Design the left rear dropout of a fixed-gear bicycle: it holds the wheel's axle and joins two stays. Datum: the axle's middle position and the frame's centre plane.

The axle is 10 mm and must slide 10 mm forward and back, level, to tension the chain, and leave to the rear. The hub's locknut bears 60 mm from the centre plane; outside, a nut with a 21 mm flange clamps. The axle's thread allows up to 8 mm between them.

Both stay axes start 20 mm ahead, 5 below and 65 out. The chainstay, 19 x 1 mm, ends 66 mm along its axis, which aims at a point 455 ahead, 60 below, 16 out. The seatstay, 12.7 x 1, ends 60 mm along, aiming 292.5 ahead, 413 above, 22 out.

Loads: 365 N upward from the rider, about 270 N forward from the chain. 20,000 a year.

A flat plate has to grow into two round tubes at compound angles. At 20,000 a year an investment casting in steel does it in one piece, ready to braze.

The plate is 5 mm thick, its inner face 60 mm from the centre plane. Its slot is 10.5 mm wide, open to the rear, and gives 20 mm of travel. The plate runs 24 mm behind the middle position, so with the axle 10 mm back the nut's flange, 10.5 mm in radius, still sits wholly on it.

Two cones lead from the plate to the tubes: from 11 to 19 mm at the chainstay, from 9 to 12.7 at the seatstay. Each ends in a shoulder and a 10 mm long plug, 0.15 mm smaller than the tube's bore for the braze. The thicker one is hollowed 20 mm deep from the plug's end, narrowing inwards so the core draws, which saves weight. The plate's outer corners are rounded to 4 mm.

The part in FreeCAD (millimetres):

```python
"""Left dropout."""

import math

import FreeCAD as App
import Part
from FreeCAD import Vector

WHEEL_R = 336
DROP = 60
REAR_CENTRE = 455
REAR_SPACING = 120
PLATE = 5
GAP = 0.15
CHAINSTAY = (19, 1)
SEATSTAY = (12.7, 1)
STAY_SPREAD, STAY_TOP, STAY_APEX = 16, (162.5, 22, 749), (-20, 65, -5)  # the stays meet at the apex, from the rear axle
CHAINSTAY_CONE = (24, 66)
SEATSTAY_CONE = (34, 60)
CONE_TIP = 9
PLUG = 10
DROPOUT = [(24, -16), (24, 16), (-14, 18), (-36, 32), (-46, 26), (-36, 6), (-52, -2), (-51, -14), (-20, -18)]
AXLE_TRAVEL, SLOT_PLAY = 20, 0.5  # rear-facing slot
HOLLOWS = (10, 30)
REAR_AXLE = (10, 1)
BRACKET, REAR = Vector(0, 0, WHEEL_R - DROP), Vector(REAR_CENTRE, 0, WHEEL_R)
APEX, CHAINSTAY_ROOT = REAR + Vector(*STAY_APEX), BRACKET + Vector(0, STAY_SPREAD, 0)


def along(start, end):
    """A placement at start, seen from the rear axle, whose y points to end."""
    way = end - start
    x_dir = Vector(0, 1, 0).cross(way)
    return App.Placement(start - REAR, App.Rotation(x_dir, way, x_dir.cross(way), "YXZ"))


def sided(point, side):
    return Vector(point.x, side * point.y, point.z)


def chainstay_axis(side):
    return along(sided(APEX, side), sided(CHAINSTAY_ROOT, side))


def seatstay_axis(side):
    return along(sided(APEX, side), sided(Vector(*STAY_TOP), side))


def turned(profile, placement):
    """Revolves (radius, z) points about the placement's y; a third number rounds that corner."""
    points = [Vector(p[0], p[1], 0) for p in profile]
    edges = []
    last = points[0]
    for i in range(1, len(points)):
        corner = points[i]
        if len(profile[i]) > 2:
            r = profile[i][2]
            back = (points[i - 1] - corner).normalize()
            ahead = (points[(i + 1) % len(points)] - corner).normalize()
            half = back.getAngle(ahead) / 2
            reach = r / math.tan(half)
            start, end = corner + back * reach, corner + ahead * reach
            middle = corner + (back + ahead).normalize() * (r / math.sin(half) - r)
            edges.append(Part.LineSegment(last, start).toShape())
            edges.append(Part.Arc(start, middle, end).toShape())
            last = end
        else:
            edges.append(Part.LineSegment(last, corner).toShape())
            last = corner
    edges.append(Part.LineSegment(last, points[0]).toShape())
    solid = Part.Face(Part.Wire(edges)).revolve(Vector(0, 0, 0), Vector(0, 1, 0), 360)
    solid.Placement = placement
    return solid


def plug_r(size):
    return (size[0] - GAP) / 2 - size[1]


def plug_cone(size, tip, start, end, hollow=0):
    """A cone that widens from its tip to the tube's diameter, and the plug that is brazed into the tube."""
    room = [(plug_r(size) - 2, end + PLUG), (3, end - hollow, 2), (0, end - hollow)] if hollow else [(0, end + PLUG)]
    return [(0, start), (tip / 2, start, 2), (size[0] / 2, end), (plug_r(size), end), (plug_r(size), end + PLUG), *room]


side = -1

plate_y = side * (REAR_SPACING + PLATE) / 2 - PLATE / 2
outline = Part.makePolygon([Vector(x, plate_y, z) for x, z in DROPOUT + DROPOUT[:1]])
plate = Part.Face(outline).extrude(Vector(0, PLATE, 0))
corners = [e for e in plate.Edges if abs(e.Vertexes[0].Y - e.Vertexes[-1].Y) > PLATE / 2]
plate = plate.makeFillet(4, corners)

slot_w = REAR_AXLE[0] + SLOT_PLAY
slot_end = Part.makeCylinder(slot_w / 2, PLATE + 2, Vector(-AXLE_TRAVEL / 2, plate_y - 1, 0), Vector(0, 1, 0))
slot = Part.makeBox(2 * AXLE_TRAVEL, PLATE + 2, slot_w, Vector(-AXLE_TRAVEL / 2, plate_y - 1, -slot_w / 2))
plate = plate.cut(slot_end).cut(slot).removeSplitter()

result = (
    plate
    .fuse(turned(plug_cone(CHAINSTAY, CONE_TIP + 2, *CHAINSTAY_CONE, HOLLOWS[0]), chainstay_axis(side)))
    .fuse(turned(plug_cone(SEATSTAY, CONE_TIP, *SEATSTAY_CONE), seatstay_axis(side)))
    .removeSplitter()
)
Part.show(result)
```
